A robotic mower's battery sits in a bay closed by a cover from below. This part keeps hose water (IPX5) out of the joint.

- The cover has a groove 3.6 mm wide at its floor, its sides opening 1° each. A tongue 2.8 mm wide on the chassis enters it and stops 2.5 mm above the groove's floor.
- From the pack's centre, the groove's middle line is a rectangle at x ±75.5 and y ±25.5, with corners of 6 mm radius. On the rear side it bulges out between x 6 and x 36, as far as y 49.5. The bulge's inner corners have 5 mm radius and its outer ones 8.
- Four 3.9 mm screws close the joint, so the squeeze must stay gentle.
- It stays shut for years, then must seal again after a battery change.
- It must not drop out when the cover is handled loose.
- 30,000 a year.

The joint stays squeezed for years and must then seal again, so I choose silicone, which takes little permanent set. A cut cord would leave a joint to leak and wouldn't lie well in the bulge's tight corners. I have it compression moulded as one ring in the groove's own shape.

The bead is 3.2 mm high. The tongue leaves 2.5, so it is squeezed by 0.7 mm, or 22%. Rubber doesn't shrink in volume, so it needs somewhere to go. The section tapers 22° on each side, from 3.7 mm at the foot to 1.1 at the crest. That is 7.7 mm² in a space of 9.1, or 85% full. The narrow crest also yields first, which keeps the load on four screws low.

The foot is 0.1 mm wider than the groove, but that alone can't hold the ring in the cover: the taper leaves only the lowest 0.12 mm of the foot touching the walls, by 0.05 mm a side, and moulded rubber of this width can vary by 0.1 mm or more. So eleven pairs of straight-sided pips hold the ring without glue, one on each flank, 4.0 mm across the pair, 1 mm high and 3 mm long. They sit on the ring's straight runs, 32 to 50 mm apart. The groove's floor is 0.4 mm narrower than a pair, so pips moulded 0.2 mm too narrow still grip. At a pip the section is 8.4 mm² in the space of 9.1, or 92% full, so the cover still closes.

The part in CadQuery (millimetres):

```python
"""Battery seal. A tapered bead, crest up; its foot is a little wider than the groove, and pips on its flanks grip the walls.
The pack's centre is at x = 0, y = -105.5, with the rear toward +y; the groove's floor is at z = 131.5."""

import math
import cadquery as cq

FRONT_FLOOR = 136.0
BATTERY_Y = -105.5
BATTERY = (140.0, 40.0, 58.0)
BATTERY_PORT, BATTERY_NOOK = (21.0, -67.0), (15.0, 11.0)  # its socket in the tub's floor, and the seal's distance beside and behind that
BATTERY_ROOM = 5.5
BATTERY_GROOVE = FRONT_FLOOR - 4.5
GROOVE_W = 3.6
BATTERY_SEAL_H = 3.2
PIP_W, PIP_L, PIP_H = GROOVE_W + 0.4, 3.0, 1.0  # a pair of grip pips: across both, along the ring, and up from the foot


def slope(degrees):
    return math.tan(math.radians(degrees))


def battery_bay():
    """The middle line of the bay's seal: round the pack, and round the socket behind it."""
    x, front, rear = BATTERY[0] / 2 + BATTERY_ROOM, BATTERY_Y - BATTERY[1] / 2 - BATTERY_ROOM, BATTERY_Y + BATTERY[1] / 2 + BATTERY_ROOM
    left, right, back = BATTERY_PORT[0] + BATTERY_NOOK[0], BATTERY_PORT[0] - BATTERY_NOOK[0], BATTERY_PORT[1] + BATTERY_NOOK[1]
    return (
        cq.Workplane("XY", origin=(0, 0, BATTERY_GROOVE))
        .moveTo(-x + 6, front)
        .lineTo(x - 6, front).tangentArcPoint((6, 6))
        .lineTo(x, rear - 6).tangentArcPoint((-6, 6))
        .lineTo(left + 5, rear).tangentArcPoint((-5, 5))
        .lineTo(left, back - 8).tangentArcPoint((-8, 8))
        .lineTo(right + 8, back).tangentArcPoint((-8, -8))
        .lineTo(right, rear + 5).tangentArcPoint((-5, -5))
        .lineTo(-x + 6, rear).tangentArcPoint((-6, -6))
        .lineTo(-x, front + 6).tangentArcPoint((6, -6))
        .close()
    )


def bead(edge, section):
    """The bead along one edge of the middle line: a straight run, or a quarter turn at a round corner."""
    along = edge.tangentAt(0)
    plane = cq.Plane(edge.positionAt(0), cq.Vector(0, 0, 1).cross(along), along)
    profile = cq.Workplane(plane).polyline(section).close()
    if edge.geomType() == "LINE":
        return profile.extrude(edge.Length())
    centre = plane.toLocalCoords(edge.arcCenter()).x
    return profile.revolve(90, (centre, 0), (centre, math.copysign(1, centre)))


def pip_places():
    """The middles of the pairs of pips, all on straight runs: first where the ring runs along x, then where it runs along y."""
    x, y = (size / 2 + BATTERY_ROOM for size in BATTERY[:2])
    along_x = [(u, BATTERY_Y - y) for u in (-60, -20, 20, 60)] + [(u, BATTERY_Y + y) for u in (-60, -20, 60)]
    along_y = [(u, BATTERY_Y) for u in (x, -x)] + [(BATTERY_PORT[0] + s * BATTERY_NOOK[0], BATTERY_Y + y + 10.5) for s in (1, -1)]
    return along_x, along_y


half = GROOVE_W / 2 + 0.05
crest = half - BATTERY_SEAL_H * slope(22)
section = [(-half, 0), (half, 0), (crest, BATTERY_SEAL_H), (-crest, BATTERY_SEAL_H)]

seal = cq.Workplane("XY")
for edge in battery_bay().val().Edges():
    seal = seal.add(bead(edge, section))
seal = seal.combine()

for places, length, width in zip(pip_places(), (PIP_L, PIP_W), (PIP_W, PIP_L)):
    # each block makes the pips on both flanks
    pips = cq.Workplane("XY", origin=(0, 0, BATTERY_GROOVE)).pushPoints(places).rect(length, width).extrude(PIP_H)
    seal = seal.union(pips)

result = seal
```
